A spring pin locks a hose drum; please design the housing it slides in. Datum is the housing's end nearest the drum, 2.8 mm from the drum's face.

- Pin, measured from the datum when locked: an 8 mm nose reaching 8.5 mm towards the drum; then, going away, an 11 mm body for 16 mm, an 8 mm rod to 33 mm and a 6 mm tail.
- The pin's spring, 10.5 mm outside, sits behind the body and needs 28 mm when locked.
- A pull ring through the tail, 3 mm wide, rests 50 mm from the datum.
- Travel stops at 11 mm. The user must be able to leave the pin withdrawn.
- A 5 mm mild steel plate holds the housing in a 16.3 mm hole, starting 4.7 mm from the datum.

The drum pushes sideways on the nose with 410 N. Rain gets in. 3,000 a year.

Rain gets in and paint can't be allowed on the sliding surfaces, so the housing is stainless 304. It is turned to 16 mm outside and 60 long, then welded into the plate.

The main bore is 11.2 mm for the pin's 11 mm body and 44 mm deep: 16 for the body plus 28 for the spring. Behind it only a 6.2 mm hole continues for the tail. The 8 mm rod meets that floor after exactly 11 mm, which is the stop.

A 4 mm slot, 10 mm deep, is milled across the far end for the pull ring. Square to it is a second slot only 2 mm deep. Pull the ring clear, give it a quarter turn, and it parks there with the pin 8 mm back. The nose then stands 0.5 mm out, 2.3 mm short of the drum.

At the plate the side load gives 410 N x 8 mm, or about 11 MPa.

The part in CadQuery (millimetres):

```python
"""Pin guide."""

import cadquery as cq

GUIDE_D = 16
GUIDE_L = 60
GUIDE_BORE = 11.2
GUIDE_DEPTH = 44
PARK = 8
PARK_NOTCH = 2
PARK_W = 4
PIN_TAIL_D = 6


def turned(outline):
    """A round piece from its (radius, z) outline."""
    return cq.Workplane("XZ").polyline(outline).close().revolve(360, (0, 0), (0, 1))


r, bore, tail = GUIDE_D / 2, GUIDE_BORE / 2, PIN_TAIL_D / 2 + 0.1
top = cq.Workplane("XY", origin=(0, 0, GUIDE_L))
guide = (
    turned([(bore, 0), (r - 0.5, 0), (r, 0.5), (r, GUIDE_L - 0.5), (r - 0.5, GUIDE_L), (tail, GUIDE_L), (tail, GUIDE_DEPTH), (bore, GUIDE_DEPTH)])
    .cut(top.box(PARK_W, 2 * GUIDE_D, 2 * (PARK + PARK_NOTCH)))
    .cut(top.box(2 * GUIDE_D, PARK_W, 2 * PARK_NOTCH))
)

result = guide
```
